- Rear disc of a core holder for label rolls. It carries three swinging links and fixes the holder to its spindle.
- Datum: the face that bears the links; angles from each link's pivot.
- Links: 5 mm steel plates on 4 mm pins, at 78 mm radius, 120° apart. They bear flat, mostly within 56 mm radius.
- Front disc, 185 mm across: its three studs, at 43 mm radius, carry 6.8 mm spigots that run in this disc. They sweep from −31.2° to +45.6° and must be guided, and stopped at both ends.
- Behind the disc, 18 mm collars on the studs press with 1.9 kN each when locked.
- Steel insert: 15 mm stem, 7.3 to 32.3 mm behind the datum, 10 mm bore. The spindle must stop at its front end.
- Load: 30 N, 53 mm in front. Hands turn the rims against each other with about 20 N.
- 3,000 a year, dry rooms, seen by the user.

Disc, hub, guides and stops can be one moulding, which replaces a metal disc with a bolted hub. At this volume that pays for a mould. I choose black ABS, moulded round the insert.

The disc is 185 mm across to match its partner. It is 3.3 mm thick out to 56 mm radius, where the links bear, and thins to 2.5 mm at the rim. Small bosses bring the pivots up to the same level. Ribs 1.2 mm high stiffen the back, and three thumb recesses lie between the slots.

Three arc slots 7.3 mm wide guide the spigots with 0.25 mm a side, and their ends are the stops. The back face is flat where the collars travel.

The hub is hollow, with walls of about 3.3 mm and six thin webs to a boss round the insert, so no thick lump sinks. A 3 mm cap over the insert stops the spindle; its 6 mm hole is left where the sprue is drilled out.

Each collar presses about 127 mm² of plastic with 15 MPa. That may creep.

The model, in CadQuery:

```python
"""Rear flange. z = 0 is the back of the disc, 3.3 mm behind the datum face; z points to the front."""

from math import acos, cos, degrees, radians, sin
import cadquery as cq

FLANGE_D = 185
RIM_T = 2.5
WALL, LAND_R = 3.3, 56  # the hub, and the flat land that bears the links
RIB_W, RIB_H, RING_R, THUMB_R, RIB_ANGLE = 1.5, 1.2, 53.5, 11, 60
HUB_R, HUB_L, HUB_ROUND, HUB_DRAFT, HUB_STEP_R = 29, 29, 4, 0.75, 31.5
STEM_D = 15
INSERT_TOP = -4
BOSS_D, CAP_T, SPRUE_HOLE = 23, 3, 6  # round the insert's stem; the flange is gated in the cap, whose rim stops the spindle
PIVOT_R = 78
PIVOT_D = 4
PIVOT_BOSS = 8
LINK_L = 75
FINGER_D = 8
CORE_MIN, CORE_MAX, CORE_SET = 24, 78, 55.4  # takes card cores of 1 to 3 inches, with stroke to spare for the play
CAM_R = 20.5
CAM_OFF = 18
STUD_R = 43
STUD_ANGLE = 17
SLOT_W = 7.3
THIRDS = (0, 120, 240)


def included(a, b, opposite):
    """A triangle's angle between sides a and b."""
    return degrees(acos((a * a + b * b - opposite * opposite) / (2 * a * b)))


def cam_angle(core):
    """Where the centre of a curved slot in the front disc stands against this one, when the fingers on the links grip this core bore."""
    reach = (core - FINGER_D) / 2
    return included(PIVOT_R, reach, LINK_L) - included(CAM_OFF, reach, CAM_R)


def polar(radius, angle):
    """The point at this radius and angle."""
    return radius * cos(radians(angle)), radius * sin(radians(angle))


SHUT, OPEN = [cam_angle(core) - cam_angle(CORE_SET) for core in (CORE_MIN, CORE_MAX)]

rim, boss, floor, cap = FLANGE_D / 2, BOSS_D / 2, WALL - HUB_L, INSERT_TOP + CAP_T

# disc, hollow hub and the boss round the insert
section = cq.Sketch().polygon([
    (STEM_D / 2, -HUB_L), (HUB_R - HUB_DRAFT, -HUB_L), (HUB_R, -RIB_H), (HUB_STEP_R, -RIB_H), (HUB_STEP_R, 0),
    (rim - RIB_W, 0), (rim - RIB_W, -RIB_H), (rim - 0.05, -RIB_H), (rim, RIM_T), (LAND_R, WALL), (HUB_R - WALL + 0.1, WALL),
    (HUB_R - WALL - HUB_DRAFT, floor), (boss, floor), (boss - 0.4, cap),
    (SPRUE_HOLE / 2, cap), (SPRUE_HOLE / 2, INSERT_TOP), (STEM_D / 2, INSERT_TOP), (STEM_D / 2, -HUB_L)])
for corner, radius in (((HUB_R, -HUB_L), HUB_ROUND), ((HUB_R - WALL, floor), 1), ((boss, floor), 1),
                       ((HUB_R, -RIB_H), 1.6), ((HUB_R - WALL, WALL), 5.5), ((boss, cap), 2)):
    section = section.reset().vertices(cq.NearestToPointSelector((*corner, 0))).fillet(radius)
section = section.reset()
flange = cq.Workplane("XZ").placeSketch(section).revolve(360, (0, 0, 0), (0, 1, 0))

ring = cq.Workplane("XY").circle(RING_R + RIB_W / 2).circle(RING_R - RIB_W / 2).extrude(-RIB_H)

# webs inside the hub
web_l = HUB_R - boss - 0.5
webs = (
    cq.Workplane("XY", origin=(0, 0, floor))
    .polarArray(boss - 1.5 + web_l / 2, 0, 360, 6)
    .rect(web_l, 0.6 * WALL)
    .extrude(INSERT_TOP - floor, taper=0.6)
)

# ribs, and beads round the thumb recesses
rib_l = rim - HUB_R - THUMB_R
beads = cq.Workplane("XY").polarArray(rim, RIB_ANGLE, 360, 3).circle(THUMB_R + RIB_W).extrude(-RIB_H)
ribs = (
    cq.Workplane("XY")
    .polarArray(HUB_R + rib_l / 2, RIB_ANGLE, 360, 3)
    .rect(rib_l, RIB_W)
    .extrude(-RIB_H)
    .union(beads)
    .intersect(cq.Workplane("XY").circle(rim - RIB_W / 2).extrude(-RIB_H))
)

pivots = cq.Workplane("XY").polarArray(PIVOT_R, 0, 360, 3).circle(PIVOT_BOSS / 2).extrude(WALL)

flange = (
    flange.union(ring).union(webs).union(ribs).union(pivots)
    .copyWorkplane(cq.Workplane("XY", origin=(0, 0, WALL)))
    .polarArray(PIVOT_R, 0, 360, 3)
    .cskHole(PIVOT_D + 0.2, PIVOT_D + 1.4, 90)
)

thumb = cq.Solid.makeCone(THUMB_R + 0.1, THUMB_R - 0.1, 2 * WALL + 1, cq.Vector(0, 0, -WALL - 0.5))
flange = flange.cut(
    cq.Workplane("XY").polarArray(rim, RIB_ANGLE, 360, 3).eachpoint(lambda loc: thumb.moved(loc), True)
)

# their ends stop the fingers at the smallest and the largest core
start, end = STUD_ANGLE + SHUT, STUD_ANGLE + OPEN
middle = (start + end) / 2
inner, outer = STUD_R - SLOT_W / 2, STUD_R + SLOT_W / 2
slot = (
    cq.Workplane("XY")
    .moveTo(*polar(outer, start))
    .threePointArc(polar(outer, middle), polar(outer, end))
    .tangentArcPoint(polar(inner, end), relative=False)
    .threePointArc(polar(inner, middle), polar(inner, start))
    .tangentArcPoint(polar(outer, start), relative=False)
    .close()
    .extrude(WALL)
)
for turn in THIRDS:
    flange = flange.cut(slot.rotate((0, 0, 0), (0, 0, 1), turn))

result = flange
```
